Design the bottom of a welded steel control cabinet, 380 x 380 mm outside. Datum: the front left corner, y to the back.

- The walls stand on it and are welded to it in stitches on all four sides. The corner at back left is bent to an outside radius of 2.4 mm.
- It rests on two level profiles, 30 mm wide, with their centres at y 30 and 345. M6 screws go down into their slots at x 18 and 362.
- A plate with electrics, about 4 kg, stands above it on six M4 pillars at x 40 and 330, y 52, 186 and 320, screwed from below.
- Walls, arm and drives weigh about 35 kg, which the walls bring down to the edges.
- People reach in and lift the cabinet by its edges.
- It is coated together with the walls. 50 cabinets a year.

Nearly all the weight comes down through the walls and goes straight into the two profiles. The sheet between them carries only the electrics, about 7 N at each pillar, and the pillars stand within 50 mm of a welded wall. So a flat sheet of 1.2 mm is enough, without folds or ribs.

I take DC01 steel, because it welds to the steel walls and can be powder-coated with them. The blank is laser-cut to 380 x 380 mm with all its holes, so nothing needs marking out before welding. One corner is rounded to 2.4 mm to follow the bent wall.

Six holes of 4.5 mm take the pillars' screws and four of 6.6 mm the M6 screws. The cut edges are brushed to a 0.3 mm break, since hands meet them.

CAD program (FreeCAD, mm):

```python
"""Cabinet floor."""

import FreeCAD as App
import Part
from FreeCAD import Vector

CAB = 380
SHEET = 1.2
EDGE_BREAK = 0.3  # on the sheets' cut edges that a hand meets
FLOOR_SCREW_XS = (18, 362)
PANEL_SCREWS = [(x, y) for x in (40, 330) for y in (52, 186, 320)]
FRONT_Y = 30
REAR_Y = 345
CLEAR = {2.9: 3.2, 3: 3.4, 3.5: 3.9, 4: 4.5, 5: 5.5, 6: 6.6}


def rod(d, start, end, *places):
    """A cylinder from start to end along the z of each place."""
    return [Part.makeCylinder(d / 2, abs(end - start), Vector(x, y, min(start, end))) for x, y in places]


def break_edges(shape, edges):
    return shape.makeChamfer(EDGE_BREAK, edges)


FLOOR_SCREWS = [(x, y) for y in (FRONT_Y, REAR_Y) for x in FLOOR_SCREW_XS]

floor = Part.makeBox(CAB, CAB, SHEET)
corner = Vector(0, CAB, SHEET / 2)
floor = floor.makeFillet(2 * SHEET, [e for e in floor.Edges if e.CenterOfMass.distanceToPoint(corner) < 0.01])
floor = break_edges(floor, [e for e in floor.Edges if abs(e.CenterOfMass.z - SHEET / 2) > SHEET / 4])
floor = floor.cut(rod(CLEAR[4], 0, SHEET, *PANEL_SCREWS) + rod(CLEAR[6], 0, SHEET, *FLOOR_SCREWS))

result = floor
Part.show(result)
```
